- Joins a hydraulic cylinder's rod eye to an outrigger leg.
- From the leg's middle plane: the eye's bronze bush is 40 mm in bore and 50 mm wide, centred. On each side a boss in the leg, also bored 40 mm, runs from 25.5 to 60 mm.
- The cylinder pushes up to 90 kN and swings slowly under load as the leg moves. With most of the machine on one leg, it holds up to 102 kN.
- The joint is greased through the eye, and works outdoors in dust and rain.
- It must stay in under knocks, and come out with hand tools when a cylinder is changed.
- 400 a year.

Under 90 kN the bush sees 90,000 / (40 × 50) = 45 MPa, which greased bronze bears only on a hard, smooth journal. The pin is therefore 42CrMo4, turned, induction hardened where the bush runs, and ground to 39.94 mm.

If each boss is taken to carry at its middle, the pin bends to about 220 MPa, and to 250 MPa when it holds 102 kN. That is moderate for this steel.

A head 50 mm across and 5 mm thick stops it on one side. The shank is 120 mm long and ends flush with the far boss. An M12 thread, 26 mm deep, takes a bolt with a washer wider than the bore, so one spanner frees the pin. The far end has a chamfer to lead it through three bores in a row.

The model, in build123d:

```python
"""Leg eye pin."""

import math
from collections import namedtuple
from build123d import *

PIN_D = 40
PIN_PLAY = 0.06
PIN_HEAD_D = 50
PIN_HEAD_T = 5
HEADED_THREAD = (12, 26)
LEG_EYE_BOSS_OUT = 60
PITCH = {3: 0.5, 4: 0.7, 5: 0.8, 6: 1, 8: 1.25, 10: 1.5, 12: 1.75, 16: 2, 20: 2.5, 24: 1.5}  # coarse, but for M24, which is fine
Round = namedtuple("Round", "x y r")  # an outline runs round this circle; r < 0 where it is hollow


def turn(point, degrees):
    c, s = math.cos(math.radians(degrees)), math.sin(math.radians(degrees))
    return (point[0] * c - point[1] * s, point[0] * s + point[1] * c)


def reach(origin, point, degrees=0):
    """Where a point lies once it is turned by degrees about (0, 0), then shifted by origin."""
    return tuple(a + b for a, b in zip(origin, turn(point, degrees)))


def heading(a, b):
    return math.degrees(math.atan2(b[1] - a[1], b[0] - a[0]))


def outline(corners, inside=()):
    """A face through corners, anticlockwise: (x, y), (x, y, fillet) or Round(x, y, r); inside: its openings."""
    radii = [c.r if isinstance(c, Round) else 0 for c in corners]
    ways = [
        heading(a, b) - math.degrees(math.asin((rb - ra) / math.dist(a[:2], b[:2])))
        for a, b, ra, rb in zip(corners, corners[1:] + corners[:1], radii, radii[1:] + radii[:1])
    ]
    bends = []
    for corner, r, before, after in zip(corners, radii, ways[-1:] + ways, ways):
        centre, sweep = corner[:2], (after - before + 180) % 360 - 180
        if r:
            sweep = (after - before) % 360 - (360 if r < 0 else 0)
        elif len(corner) > 2:
            r = math.copysign(corner[2], sweep)
            centre = reach(centre, (-r * math.tan(math.radians(sweep / 2)), r), before)
        bends.append([reach(centre, (0, -r), before + sweep * k / 2) for k in range(3)])
    edges = []
    for bend, following in zip(bends, bends[1:] + bends[:1]):
        if math.dist(bend[0], bend[2]) > 1e-6:
            edges.append(Edge.make_three_point_arc(*bend))
        if math.dist(bend[2], following[0]) > 1e-6:
            edges.append(Edge.make_line(bend[2], following[0]))
    face = Face(Wire(edges), [f.outer_wire() for f in inside])
    return face if face.normal_at().Z > 0 else -face


def profile(corners):
    """Half section of a round piece, as (radius, z) corners."""
    return Plane.XZ * outline(corners)


def rod(start, end, d):
    way = Vector(end) - Vector(start)
    return Solid.make_cylinder(d / 2, way.length, Plane(start, z_dir=way))


def drilled(start, way, d, depth):
    """A blind hole with the drill's point."""
    cone = profile([(0, 0), (d / 2, 0), (d / 2, depth), (0, depth + 0.3 * d)])
    return Plane(start, z_dir=way) * Solid.revolve(cone, 360, Axis.Z)


def tapped(start, way, d, depth):
    """A blind thread, with the core hole that runs on under it."""
    return [rod(start, Vector(start) + Vector(way) * depth, d), drilled(start, way, d - PITCH[d], depth + 3 * PITCH[d])]


half = LEG_EYE_BOSS_OUT

r, head, top = (PIN_D - PIN_PLAY) / 2, PIN_HEAD_D / 2, -half - PIN_HEAD_T
with BuildPart() as p:
    revolve(profile([(0, top), (head - 1, top), (head, top + 1), (head, -half), (r, -half), (r, half - 2), (r - 1, half), (0, half)]))
    add(tapped((0, 0, half), (0, 0, -1), *HEADED_THREAD), mode=Mode.SUBTRACT)

result = p.part
```
